Seven cables and hoses rise through a fixed steel sleeve in the base of a welding robot. The sleeve's top needs closing round them against dust and splashes.

- The sleeve's bore is 53 mm. Near its top is a groove 57 mm in diameter and 8.5 mm wide.
- The lines measure 28, 16, 10, 10, 7, 7 and 6 mm. Their order is free.
- Some already carry end connectors larger than the line itself.
- The robot turns ±165° above the sleeve and twists the lines, so the closure must follow them without rubbing them.
- It must go in and come out by hand.
- 400 a year.

The closure has to grip the cables yet turn in the sleeve, so I make it a loose disc held between the groove's two shoulders. At 56.6 mm across and 8 mm thick it has, while empty, 0.4 mm of play on diameter and 0.5 mm endways, and runs greased.

NBR sheet bends enough to pass the 53 mm bore. Stock 8 mm sheet can run 0.5 mm or more over, which would jam in the groove, so each sheet is gauged first and none over 8.2 mm is used. It is laser cut, which needs no tool.

Each hole is 0.3 mm smaller than its line, so the rubber grips. Together the seven lines push aside about 39 mm² of rubber, which widens the disc by about 0.44 mm and uses up its play on diameter. The rim then rubs on the greased groove, so a first disc with all seven lines in must show that it turns before they slip. The 28 mm line sits 11 mm off centre and the other six fill the crescent beside it. The thinnest web between holes is about 3.1 mm, and every hole stays inside the 53 mm bore, clear of the shoulders. Because of the connectors, the fitter slits the disc with a knife from each hole to the rim and slips the lines in sideways.

The part in CadQuery (millimetres):

```python
"""Sleeve plug."""

import cadquery as cq

PLUG_T = 8
PLUG_D = 56.6
HARNESS_D = 28
WELD_CABLE_D = 16
PLUG_HOLES = {"harness": (HARNESS_D, (11, 0)), "weld": (WELD_CABLE_D, (-10, 13.5)), "gas": (6, (2.5, 21.5)), "J1 power": (10, (-13, -15)), "J1 encoder": (7, (-20.5, -3)),
              "J2 power": (10, (-1, -19.5)), "J2 encoder": (7, (-10, -3.5))}

plug = cq.Workplane("XY").circle(PLUG_D / 2)
for d, spot in PLUG_HOLES.values():
    plug = plug.moveTo(*spot).circle((d - 0.3) / 2)

result = plug.extrude(PLUG_T)
```
